- Fills the hollow of a drone's control surface, carries its hinge pin and ties its skins to a spar.
- One shape must serve every place along ailerons, elevators and rudders.
- Datum: the hinge axis.
- Skins inside: a nose of 5.8 mm radius about the axis, tapering straight to a point about 44 mm aft. They are an upper and a lower half, and each stands 0.09 mm further out from the plane between them, for the glue.
- Hinge pin: 3 mm steel, reaching at least 12 mm into this part.
- Spar: 7 mm tube, 9 mm aft of the axis.
- At the hinges that take end thrust, the fixed part stands 1.5 mm from this part's flat side.
- Worst load: 75 N from a pushrod, 16 mm from the axis.
- 3,600 a year, outdoors from 0 to 40 °C.

Since all the surfaces share a section, one rib can sit at the ends, under a horn or beside a middle hinge. ASA is printed with the hinge axis upright, so that both bores come out round and the outline follows the skins. Changing it costs no tool.

The rib is 12 mm wide, which gives the skins a broad bond and the pin a long seat. Its outline is 0.05 mm inside the skins at the tip of the nose and 0.14 mm along the flanks. It stops 36 mm aft, where it is still 2 mm thick, since the point beyond would be too thin to print well.

A boss of 6 mm diameter stands 1.3 mm out on each side. Where a hinge locates the surface, it takes the end thrust and leaves 0.2 mm of play in the gap. In printing, the lower boss holds the flat side 1.3 mm off the bed, so that side needs support. Over the 12 mm that the pin reaches in, 75 N is 75/(3 × 12) = 2.1 MPa. The bores are 3.2 mm for the pin and 7.2 for the spar.

The part in CadQuery (millimetres):

```python
"""Surface rib."""

import math
import cadquery as cq

FIT = 0.1  # added to the radius of both bores
FLAP_CHORD, FLAP_R, FLAP_WALL, FLAP_GAP, FLAP_RIB = 45, 6.5, 0.7, 1.5, 12
FLAP_SPAR_D, FLAP_SPAR_Y = 7, 9
HINGE_D = 3
FLAP_TAPER = math.degrees(math.asin((FLAP_R - FLAP_WALL) / (FLAP_CHORD - FLAP_WALL)))


def flap_outline(inset, end):
    """The section of a control surface, in y and z, cut off square at y = end."""
    nose, sin, cos = FLAP_R - inset, math.sin(math.radians(FLAP_TAPER)), math.cos(math.radians(FLAP_TAPER))
    half = (nose - end * sin) / cos
    return (
        cq.Workplane("YZ")
        .moveTo(nose * sin, nose * cos)
        .threePointArc((-nose, 0), (nose * sin, -nose * cos))
        .lineTo(end, -half)
        .lineTo(end, half)
        .close()
    )


outline = flap_outline(FLAP_WALL + 0.05, 36)
rib = (
    outline.extrude(FLAP_RIB / 2, both=True)
    .moveTo(0, 0)
    .circle(HINGE_D)
    .extrude(FLAP_RIB / 2 + FLAP_GAP - 0.2, both=True)  # bosses take the end thrust
    .moveTo(0, 0)
    .circle(HINGE_D / 2 + FIT)
    .extrude(FLAP_RIB, both=True, combine="cut")
    .moveTo(FLAP_SPAR_Y, 0)
    .circle(FLAP_SPAR_D / 2 + FIT)
    .extrude(FLAP_RIB, both=True, combine="cut")
)

result = rib
```
